This is the right-hand upright of a tall flat-pack cabinet for laundries. It carries half of the loaded cabinet, about 31 kg, down to two floor glides. Heights are from its foot, depths from its front edge.

- Doors close on the front at depth 0; back sheets lie at depth 320. The top panel's upper face is at 1,690 mm.
- Cross panels 12 mm thick butt against the inner face, centred at heights 76, 1,130 and 1,684. Their end pilots, 30 mm deep, lie at depths 48 and 272, or 99 and 291 for the middle one. Screws are 4 x 40 with 8 mm countersunk heads.
- Two 6 mm dowels project 8 mm into it at heights 19 and 51, depth 10.
- Shelf pins with 6.2 x 8 mm push-fit shanks: heights 462, 622, 782, 862 and 1,407, depths 97 and 289.
- Hinge-plate screws, 4 mm, enter 9 mm at heights 154, 186, 864, 896, 1,574 and 1,606, depth 37.
- Outer face unbroken except at the carcass screws; wipeable; at most 5.5 kg.
- 30,000 a year.

The mass limit settles the thickness. At 1,690 x 320 mm, MDF of 750 kg/m³ weighs 4.9 kg at 12 mm and 6.5 kg at 16 mm, so I take 12 mm, bought with white melamine faces. The panel is sawn 319.5 mm deep, which leaves 0.5 mm for a front edge band.

Everything else is boring. The six carcass holes go right through at 4.5 mm, countersunk from outside so that the heads sit flush. A 40 mm screw then reaches 28 mm into its panel, short of the pilot's end.

All other holes are blind, bored from the inner face. Dowels and pins share one 6 mm drill, 9 mm deep, which clears their 8 mm shanks and leaves 3 mm of board. The hinge screws get 2.8 mm pilots, 9.5 mm deep, leaving 2.5 mm. The outer face therefore shows only the six screw heads.

CAD program (OpenSCAD, mm):

```openscad
// Right side.

$fn = 96;

BOARD = 12;
BAND = 0.5;  // edge band, on the front edges and all round the doors; panel sizes include it
HEIGHT = 1690;
DEPTH = 320;
PLINTH_H = 70;
PLINTH_SETBACK = 4;
BASE_LEVEL = PLINTH_H + BOARD / 2;
FIXED_LEVEL = 1130;
TOP_LEVEL = HEIGHT - BOARD / 2;
PANEL_SCREW_INSET = 48;
SHELF_SCREW_INSET = 29;
SHELF_DEPTH = 250;
SHELF_LEVELS = [470, 790, 1415];
SPARE_LEVELS = [630, 870];
PIN_HEAD_D = 8;
PIN_INSET = 29;
SEAT_DEPTH = 2;  // seats under a loose shelf keep it from sliding off its pins
SCREW_HEAD_D = 8;
CLEAR_D = 4.5;
PILOT_D = 2.8;
PILOT_DEPTH = 9.5;
BLIND_DEPTH = 9;
PEG_D = 6;  // dowels, and the holes for dowels and pins
DOWEL_PITCH = 32;
NOTCH_DEPTH = 2;
DOOR_LEVEL = (PLINTH_H + HEIGHT) / 2;
HINGE_PITCH = 710;
PLATE_SETBACK = 37;
PLATE_SCREW_PITCH = 32;
LOOSE_FRONT = DEPTH - NOTCH_DEPTH - SHELF_DEPTH;
SEAT_ROWS = [PIN_INSET, SHELF_DEPTH - PIN_INSET];
SHELF_FRONT = DEPTH - SHELF_DEPTH;
PANEL_ROWS = [PANEL_SCREW_INSET, DEPTH - PANEL_SCREW_INSET];
SHELF_ROWS = [SHELF_FRONT + SHELF_SCREW_INSET, DEPTH - SHELF_SCREW_INSET];
PIN_ROWS = [for (y = SEAT_ROWS) LOOSE_FRONT + y];
PIN_DROP = (BOARD + PIN_HEAD_D) / 2 - SEAT_DEPTH;
HINGE_OFFSETS = [-HINGE_PITCH, 0, HINGE_PITCH];
SCREW_HOLES = [
    for (level = [[BASE_LEVEL, PANEL_ROWS], [FIXED_LEVEL, SHELF_ROWS], [TOP_LEVEL, PANEL_ROWS]])
        for (y = level[1]) [level[0], y]
];
PIN_HOLES = [for (h = concat(SHELF_LEVELS, SPARE_LEVELS)) for (y = PIN_ROWS) [h - PIN_DROP, y]];
DOWEL_HOLES = [for (s = [-1, 1]) [(PLINTH_H + s * DOWEL_PITCH) / 2, PLINTH_SETBACK + BOARD / 2]];
PLATE_HOLES = [
    for (h = HINGE_OFFSETS)
        for (s = [-1, 1]) [DOOR_LEVEL + h + s * PLATE_SCREW_PITCH / 2, PLATE_SETBACK]
];
eps = 0.01;

// blind hole, down from the upper face
module blind_hole(d, depth) {
    translate([0, 0, -depth])
        cylinder(h = depth + eps, d = d);
}

// through hole with a 90 degree countersink in the lower face
module screw_hole() {
    translate([0, 0, -BOARD - eps]) {
        cylinder(h = BOARD + 2 * eps, d = CLEAR_D);
        cylinder(h = SCREW_HEAD_D / 2 + eps, r1 = SCREW_HEAD_D / 2 + eps, r2 = 0);
    }
}

// a board lies flat, its upper face at z = 0
module side() {
    difference() {
        translate([0, BAND, -BOARD])
            cube([HEIGHT, DEPTH - BAND, BOARD]);

        for (p = concat(PIN_HOLES, DOWEL_HOLES))
            translate(p) blind_hole(PEG_D, BLIND_DEPTH);

        for (p = PLATE_HOLES)
            translate(p) blind_hole(PILOT_D, PILOT_DEPTH);

        for (p = SCREW_HOLES)
            translate(p) screw_hole();
    }
}

side();
```
